The aluminium piston of a small gripper must never rub on its anodised aluminium cylinder. Design the ring that guides it.
- Cylinder bore: 32 mm.
- The piston is 31.5 mm across, with a closed groove for the ring, 29 mm at its floor and 3.6 mm wide.
- A separate seal holds the pressure, so the ring need not be airtight.
- Side load is small, since the two jaw links pull evenly.
- Stroke 23.3 mm at 160 mm/s, every few seconds over two shifts, with a film of grease.
- It must not bind at 70 °C, and must go on without tools.
- 800 a year, without moulds.

Acetal slides well on anodised aluminium and can be turned from tube, which avoids a mould. The ring is turned in one chucking and then split.

The split is 2 mm wide and does two jobs. It lets the ring spring over the piston's edge into the closed groove, and it takes up growth in length. From 20 to 70 °C acetal outgrows the aluminium by roughly 0.4 mm round the circumference, well within the gap.

The ring is 31.8 mm outside and 29 mm inside. It stands 0.15 mm proud of the piston and has 0.1 mm to the bore, so it touches before the metal does. At 3.5 mm high it has 0.1 mm of play in the groove. One end is chamfered 0.3 mm.

CAD program (FreeCAD, mm):

```python
"""Guide ring."""

import FreeCAD as App
import Part
from FreeCAD import Vector

LEAD = 0.3  # chamfer of the ring's upper end, inside and out
BORE = 32
GUIDE_GROOVE_D = 29
GUIDE_H = 3.5
GUIDE_SPLIT = 2
GUIDE_PLAY = 0.2  # the acetal ring still runs free in the bore at 80 C

ring = Part.makeCylinder((BORE - GUIDE_PLAY) / 2, GUIDE_H)
ring = ring.cut(Part.makeCylinder(GUIDE_GROOVE_D / 2, GUIDE_H))
ring = ring.makeChamfer(LEAD, [e for e in ring.Edges if e.CenterOfMass.z > GUIDE_H - 0.01])
ring = ring.cut(Part.makeBox(BORE, GUIDE_SPLIT, GUIDE_H, Vector(0, -GUIDE_SPLIT / 2, 0)))

result = ring.removeSplitter()
Part.show(result)
```
